The right side of a quadcopter's board stack is open to dust and grass. Close that side.

Datum: body centre on the deck, x outboard, y along the body, z up. Two smooth 6 mm posts, 35 mm tall, stand at (12, ±36); the lid lands on top of them. The widest board reaches x = 22 and y = ±24. The deck below it is waisted: its edge lies at x = 17 within y = ±10 and at x = 20 near y = ±15. At each end three 2.2 mm motor leads leave the board at y = ±22, about 11 mm up at most, and slope down to an arm near (22, ±36). They must not be pinched. A Micro-USB plug, 10.6 mm wide, comes in at y = 0 with its body 15 to 24 mm above the deck.

It sees knocks, vibration and the pull of a tie that holds the battery leads to the rear post, 25 mm up. We make 10,000 a year and can afford a small tool.

TPU takes knocks and can grip the posts by itself, and 10,000 a year pays for a small two-half mould.

A sleeve at each end slides over a post. Its bore tapers by 0.6 degrees to an 8 mm long land of 5.75 mm, so it grips over the upper 20 mm, and by the full 0.25 mm only on the land. The sleeves are 35.04 mm long, so as drawn the lid nips them by 0.04 mm. Moulded TPU varies by some 0.2 mm over that length, so a short sleeve is held by its grip alone.

The wall between them is 23 mm high, below the tie. Its inner face is at x = 23.1 at the top, and more than 1.1 mm clear of the board. It is 2.4 mm thick at its top edge, where the mould parts, and thins downward with 1 degree of draft.

Under each end the wall is cut away to 15 mm above the deck, so the leads pass below with about 4 mm to spare. The USB notch is 13 mm wide, starts 14 mm up and is open at the top, and its flared sides let the mould halves shut cleanly. Those openings let some dust in. So do two larger ones: the deck's waist leaves a slot 2 to 6.5 mm wide along the wall's foot, and above the wall 12 mm stay open up to the height of the lid. The guard screens the side but does not close it, and no shape of the guard alone would. A lip at the foot would have to reach in to x = 17, and could not pass the board at x = 22 when the guard is slid on. A wall raised to the lid would still stand 9.6 mm outboard of the lid's edge, which lies at x = 13.5 between the posts, and a roof over that gap would block the battery straps that pass under the lid.

So the boards' designer is asked for a coat of protective lacquer on both boards before they are stacked, with sockets, pressure sensor and solder pads left bare. Each joint gets its coat once it is soldered: those underneath before the board is set down, the others before the upper board goes on. Lacquer guards the boards against damp dust, but it keeps neither grass out of the stack nor dirt out of the sockets.

The need to close the side therefore stays unmet, and the lead engineer has to choose: accept a screened side with lacquered boards, or have the deck widened by up to 6.5 mm and the lid by 9.6 mm on this side, with slots in the lid for the battery straps, to meet a taller wall that leaves room for the tie. The openings for the motor leads and the USB plug stay with either choice. The first choice costs less, and the guard is drawn for it.

The part in FreeCAD (millimetres):

```python
"""Right guard."""

import FreeCAD as App
import Part
from FreeCAD import Vector
import math

STANDOFF_D = 6
STANDOFF_L = 35
MID_POST = (12, 36)
DRAFT, BORE_DRAFT, SHUT_OFF = 1, 0.6, 5  # degrees
SLEEVE_D, SLEEVE_L, SLEEVE_GRIP, GRIP_L, SLEEVE_MOUTH = 9.4, STANDOFF_L + 0.04, 0.25, 8, 0.5
GUARD_X, GUARD_Y, GUARD_T, GUARD_H, GUARD_GATE, GATE_Y, GATE_R = 24.3, 24.5, 2.4, 23, 15, 22.5, 4
GUARD_R = 3
USB_NOTCH_W, USB_NOTCH_Z = 13, 14  # passes the largest Micro-B plug, 10.6 x 8.5


def slope(degrees):
    return math.tan(math.radians(degrees))


def outline(corners):
    """A closed wire through (point, corner radius)."""
    runs = []
    for i, (p, r) in enumerate(corners):
        if not r:
            runs.append([p])
            continue
        back = (corners[i - 1][0] - p).normalize()
        ahead = (corners[(i + 1) % len(corners)][0] - p).normalize()
        half = back.getAngle(ahead) / 2
        setback = r / math.tan(half)
        middle = p + (back + ahead).normalize() * (r / math.sin(half) - r)
        runs.append([p + back * setback, middle, p + ahead * setback])
    edges = []
    for i, run in enumerate(runs):
        if len(run) == 3:
            edges.append(Part.Arc(*run).toShape())
        edges.append(Part.LineSegment(run[-1], runs[(i + 1) % len(runs)][0]).toShape())
    return Part.Wire(edges)


def turned(*profile):
    """A round body about z through (radius, z)."""
    points = [Vector(r, 0, z) for r, z in profile]
    face = Part.Face(Part.makePolygon(points + points[:1]))
    return face.revolve(Vector(0, 0, 0), Vector(0, 0, 1), 360)


def sleeve_bore():
    """Pushed over a standoff, wide end first."""
    land, grip = SLEEVE_L - GRIP_L, (STANDOFF_D - SLEEVE_GRIP) / 2
    wide = grip + land * slope(BORE_DRAFT)
    return turned((0, 0), (wide + SLEEVE_MOUTH, 0), (wide, SLEEVE_MOUTH), (grip, land), (grip, SLEEVE_L), (0, SLEEVE_L))


def wall_side(d, z):
    """Corners of the wall's centre line, moved outwards by d."""
    bend = math.atan2(GUARD_X - MID_POST[0], MID_POST[1] - GUARD_Y)
    x, y = MID_POST[0] + d * math.cos(bend), MID_POST[1] + d * math.sin(bend)
    corner_x, corner_y = GUARD_X + d, GUARD_Y + d * math.tan(bend / 2)
    return [
        (Vector(x, y, z), 0),
        (Vector(corner_x, corner_y, z), GUARD_R + d),
        (Vector(corner_x, -corner_y, z), GUARD_R + d),
        (Vector(x, -y, z), 0),
    ]


def wall_section(thickness, z):
    return outline(wall_side(thickness / 2, z) + wall_side(-thickness / 2, z)[::-1])


def cutter(corners):
    """Cuts along x through (y, z, corner radius)."""
    wire = outline([(Vector(0, y, z), r) for y, z, r in corners])
    return Part.Face(wire).extrude(Vector(2 * GUARD_X, 0, 0))


def usb_notch():
    half, flare = USB_NOTCH_W / 2, (GUARD_H - USB_NOTCH_Z) * slope(SHUT_OFF)
    return cutter([(-half, USB_NOTCH_Z, 1), (half, USB_NOTCH_Z, 1), (half + flare, GUARD_H, 0), (-half - flare, GUARD_H, 0)])


notched = True

posts, r, end = [MID_POST, (MID_POST[0], -MID_POST[1])], SLEEVE_D / 2, MID_POST[1] + SLEEVE_D

guard = Part.makeLoft([
    wall_section(GUARD_T - 2 * GUARD_H * slope(DRAFT), 0),
    wall_section(GUARD_T, GUARD_H),
], True, True)

for side in (1, -1):
    guard = guard.cut(cutter([(side * (GATE_Y - GUARD_GATE * slope(SHUT_OFF)), 0, 0), (side * GATE_Y, GUARD_GATE, GATE_R), (side * end, GUARD_GATE, 0), (side * end, 0, 0)]))
if notched:
    guard = guard.cut(usb_notch())

sleeve = turned((0, 0), (r - GUARD_H * slope(BORE_DRAFT), 0), (r, GUARD_H), (r - (SLEEVE_L - GUARD_H) * slope(DRAFT), SLEEVE_L), (0, SLEEVE_L))
bore = sleeve_bore()
for x, y in posts:
    guard = guard.fuse(sleeve.translated(Vector(x, y, 0)))
    guard = guard.cut(bore.translated(Vector(x, y, 0)))

result = guard.removeSplitter()
Part.show(result)
```
